Behind a benchtop wafer dryer, this panel closes a shroud between polypropylene side walls 343.3 mm apart, each with a groove 2 mm deep; it leans forward 8.6 degrees and meets the underside of the top, which has a groove as deep, at an inside angle of 108.6 degrees, 404.9 mm up. With x from the middle toward the machine's right and heights along the outer face from the shroud's lower edge, a 6.35 mm shelf parallel to the top meets it at 290 mm, and 6.35 mm baffles stand on its inside at x = -68 (12 to 180 mm up) and x = -160 (30 to 198), with a roof between them at 168. A hand must reach mains inlet, breaker and plug between the baffles, a control plug 48 mm across its cable arm must pass near x = -95 above the shelf, a screw with an 8 mm head is turned from behind at x = -148, 306 up, and motor and electric box need air; 300 a year.

Most of this panel's work is letting things through in the right places. It is 6.35 mm polypropylene sheet, which welds to the shroud. The blank is sawn, and grooves and openings are routed.

The blank is 347.3 mm wide, so 2 mm stand in each side wall. Its upper edge is sawn 18.6 degrees off square to lie flat in the top. The foot starts 1 mm up, because the leaning board's inner edge hangs 0.95 mm lower than its outer one. Grooves 2 mm deep locate shelf, baffles and roof.

The hatch is 80 x 140 mm, enough for a hand, and lies wholly between the baffles. Above the shelf, a 90 x 56 mm window passes the 48 mm plug, and a 13 mm hole beside it passes the screw and its driver.

Four slots of 153 x 6.5 mm cool motor and electric box. Two lie low and two high, so that warm air can rise out. All are outside the hatch's bay.

The part in FreeCAD (millimetres):

```python
"""Shroud back."""

import math
import FreeCAD as App
import Part
from FreeCAD import Vector

TILT = 10
SIN, COS = math.sin(math.radians(TILT)), math.cos(math.radians(TILT))
WIDTH = 356
SKIN = 6.35
INSIDE = WIDTH - 2 * SKIN
REBATE, REBATE_PLAY, REBATE_R = 2, 0.1, 3  # rebates locate the panels for welding
SKIRT_D = 570
FRONT_H = 489
TOP_D = 432
ROOF_H = FRONT_H - SKIN
BACK_SLOPE = (SKIRT_D * COS - TOP_D) / (ROOF_H - SKIRT_D * SIN)
BACK_RUN, BACK_FOOT = math.hypot(1, BACK_SLOPE), 1
BACK_L = (ROOF_H + REBATE - SKIRT_D * SIN) * BACK_RUN
SLANT_WALL = SKIN * BACK_RUN + REBATE * BACK_SLOPE
VENT_FROM = 39
VENT_TO = 192
VENT_W = 6.5
BACK_VENTS = [(20, h) for h in (50, 75.5, 230, 255.5)]  # air for the motor and the electric box
SHELF_H = 369
CATCH_X = -148
CATCH_H = 13
CATCH_ACCESS = 13
CABLE_X = -115
CABLE_WINDOW_AT = (-95, 329)
CABLE_WINDOW = (90, 56)
HATCH, HATCH_AT, HATCH_R = (80, 140), (CABLE_X, 85), 8  # a hand reaches mains inlet, control plug and breaker through it
BAFFLES = [(-68, 0), (-160, 18)]
BAFFLE_FROM = 12
BAFFLE_TO = 180
HATCH_ROOF_AT = 168


def face(*curves):
    return Part.Face(Part.Wire([c.toShape() for c in curves]))


def rounded_rectangle(length, width, r):
    x, y = length / 2, width / 2
    k = r * (1 - math.sqrt(0.5))
    return face(
        Part.LineSegment(Vector(r - x, -y, 0), Vector(x - r, -y, 0)),
        Part.Arc(Vector(x - r, -y, 0), Vector(x - k, k - y, 0), Vector(x, r - y, 0)),
        Part.LineSegment(Vector(x, r - y, 0), Vector(x, y - r, 0)),
        Part.Arc(Vector(x, y - r, 0), Vector(x - k, y - k, 0), Vector(x - r, y, 0)),
        Part.LineSegment(Vector(x - r, y, 0), Vector(r - x, y, 0)),
        Part.Arc(Vector(r - x, y, 0), Vector(k - x, y - k, 0), Vector(-x, y - r, 0)),
        Part.LineSegment(Vector(-x, y - r, 0), Vector(-x, r - y, 0)),
        Part.Arc(Vector(-x, r - y, 0), Vector(k - x, k - y, 0), Vector(r - x, -y, 0)),
    )


def slot(length, width):
    x, r = (length - width) / 2, width / 2
    return face(
        Part.LineSegment(Vector(-x, -r, 0), Vector(x, -r, 0)),
        Part.Arc(Vector(x, -r, 0), Vector(x + r, 0, 0), Vector(x, r, 0)),
        Part.LineSegment(Vector(x, r, 0), Vector(-x, r, 0)),
        Part.Arc(Vector(-x, r, 0), Vector(-x - r, 0, 0), Vector(-x, -r, 0)),
    )


def rebate(start, end, wall):
    """The outline of a rebate, by the middle line and the thickness of the panel that stands in it."""
    start, end = Vector(*start, 0), Vector(*end, 0)
    run = end - start
    outline = rounded_rectangle(run.Length + 2 * REBATE_R, wall + 2 * REBATE_PLAY, REBATE_R)
    outline.rotate(Vector(0, 0, 0), Vector(0, 0, 1), math.degrees(math.atan2(run.y, run.x)))
    outline.translate(start + run * 0.5)
    return outline


def rebates(part, lines, z):
    """Cuts rebates from z upward."""
    for line in lines:
        part = part.cut(rebate(*line).translated(Vector(0, 0, z)).extrude(Vector(0, 0, REBATE)))
    return part


SHELF_ON_BACK = (SHELF_H + SKIN / 2 - SKIRT_D * SIN) * BACK_RUN + (SKIN - REBATE / 2) * BACK_SLOPE
BACK_REBATES = [((-WIDTH / 2, SHELF_ON_BACK), (WIDTH / 2, SHELF_ON_BACK), SLANT_WALL),
                *[((x, BAFFLE_FROM + up), (x, BAFFLE_TO + up), SKIN) for x, up in BAFFLES], (*[(x, HATCH_ROOF_AT) for x, _ in BAFFLES], SKIN)]

half = INSIDE / 2 + REBATE
profile = [(BACK_FOOT, 0), (BACK_L, 0), (BACK_L + SKIN * BACK_SLOPE, SKIN), (BACK_FOOT, SKIN), (BACK_FOOT, 0)]
back = Part.Face(Part.makePolygon([Vector(-half, y, z) for y, z in profile])).extrude(Vector(2 * half, 0, 0))
back = rebates(back, BACK_REBATES, SKIN - REBATE)

openings = [slot(VENT_TO - VENT_FROM, VENT_W).translated(Vector(*at, 0)) for at in BACK_VENTS]
openings.append(slot(*CABLE_WINDOW).translated(Vector(*CABLE_WINDOW_AT, 0)))
openings.append(rounded_rectangle(*HATCH, HATCH_R).translated(Vector(*HATCH_AT, 0)))
for opening in openings:
    back = back.cut(opening.extrude(Vector(0, 0, SKIN)))

catch_y = (SHELF_H + SKIN + CATCH_H - SKIRT_D * SIN) * BACK_RUN + SKIN * BACK_SLOPE / 2
back = back.cut(Part.makeCylinder(CATCH_ACCESS / 2, SKIN, Vector(CATCH_X, catch_y, 0)))

result = back.removeSplitter()
Part.show(result)
```
